Inside an aluminium robot forearm, a 22 mm welding torch cable has to be kept apart from four thin motor leads that run along the outside of its guide. The cable slides and twists as the wrist moves.

The guide sits between two seats on one axis. Take the rear seat's floor as zero. That seat is 56 mm across and 9.5 mm deep. The front seat is 55.2 mm across, with its mouth at 464 mm and its floor at 475.2 mm. Both floors have a 50 mm hole for the cable, and there must be no step for it to catch on.

It is fitted at 20 °C, and the forearm can reach 60 °C. The only load is the cable's rubbing. We build 400 a year.

Acetal is slippery, doesn't conduct, and can be had as tube, though one with so thin a wall is extruded to order. It is 55 mm outside and 50 mm inside, and is sawn to length. That alone isn't enough, so its front end is turned and its bore is chamfered.

At 55 mm the front seat would leave it 0.2 mm of play, and warming takes (110 − 22) × 10⁻⁶ × 40 × 55 = 0.19 mm of that. An extruded tube's diameter varies by more than the rest, so it could jam. Its front 15 mm is turned to 54.8 mm at most, which leaves 0.4 mm of play when cold and 0.2 mm at 60 °C. The seat takes in no more than 11.2 mm of that length.

In the rear seat it has 1 mm of play, so its bore can sit 0.5 mm off the hole in the floor, and a sawn edge there would be a step that the cable can catch on. The bore is chamfered by 1 mm at both ends, which is more than it can be off. The rear floor's hole has such a chamfer already. The front floor's has none, and the cable can catch on its edge until it gets one: a chamfer of 1 mm is asked of the designer of the piece with that seat.

That leaves the length. Acetal grows by about 110 × 10⁻⁶ per kelvin and aluminium by 22 × 10⁻⁶. Over 40 K and 472.5 mm the tube gains about 1.7 mm on the forearm. At 472.5 mm it has 475.2 − 472.5 = 2.7 mm of end play when cold, so it still floats at 60 °C. Pushed fully forward it remains 6.8 mm deep in the rear seat, so it can't drop out. It needs no screws.

The part in build123d (millimetres):

```python
"""Guide tube. It runs along -y, and h is the distance that way; the rear seat's floor, the brief's zero, lies at h = 284."""

import math
from build123d import *

AHEAD = Plane.XZ  # (x, z), h
CENTRE = ((0, 0),)
CUT = Mode.SUBTRACT


def outline(points):
    """A sketch through corners (u, v), or (u, v, radius) where they are rounded."""
    with BuildSketch() as shape:
        Polygon(*[p[:2] for p in points], align=None)
        for u, v, radius in (p for p in points if len(p) > 2 and p[2]):
            fillet(shape.vertices().sort_by_distance((u, v, 0))[0], radius)
    return shape.sketch


def slab(plane, shape, start, end, mode=Mode.ADD, edge=0, draft=0):
    """Extrudes corners or a sketch between two heights; edge rounds both rims, and draft narrows it on the way."""
    sketch = outline(shape) if isinstance(shape, list) else shape
    with BuildPart() as body:
        extrude(plane.offset(start) * sketch, amount=abs(end - start), dir=plane.z_dir * math.copysign(1, end - start), taper=draft)
        if edge:
            fillet(body.faces().filter_by(Axis(plane.origin, plane.z_dir)).edges(), edge)
    add(body.part, mode=mode)


def rod(plane, d, start, end, at=CENTRE, mode=Mode.ADD):
    with BuildSketch() as discs:
        with Locations(*at):
            Circle(d / 2)
    slab(plane, discs.sketch, start, end, mode)


def bore(plane, d, start, end, at=CENTRE):
    rod(plane, d, start, end, at, CUT)


FRONT_RECESS_H = 281
ROLL_BORE = 50
GUIDE_D = 55
GUIDE_FROM = FRONT_RECESS_H + 3
GUIDE_TO = 759
GUIDE_END = GUIDE_TO - 2.5  # the tube ends short of its seat's floor, and is free to grow when warm
GUIDE_FRONT_D, GUIDE_FRONT_L = 54.8, 15  # turned, at most to this diameter, so that it can't jam in the front seat
GUIDE_CHAMFER = 1  # the bore can sit 0.5 off the hole in the rear seat's floor, and mustn't catch the cable

with BuildPart() as tube:
    rod(AHEAD, GUIDE_D, GUIDE_FROM, GUIDE_END - GUIDE_FRONT_L)
    rod(AHEAD, GUIDE_FRONT_D, GUIDE_END - GUIDE_FRONT_L, GUIDE_END)
    bore(AHEAD, ROLL_BORE, GUIDE_FROM, GUIDE_END)
    chamfer([e for e in tube.edges().filter_by(GeomType.CIRCLE) if math.isclose(e.radius, ROLL_BORE / 2)], GUIDE_CHAMFER)

result = tube.part
```
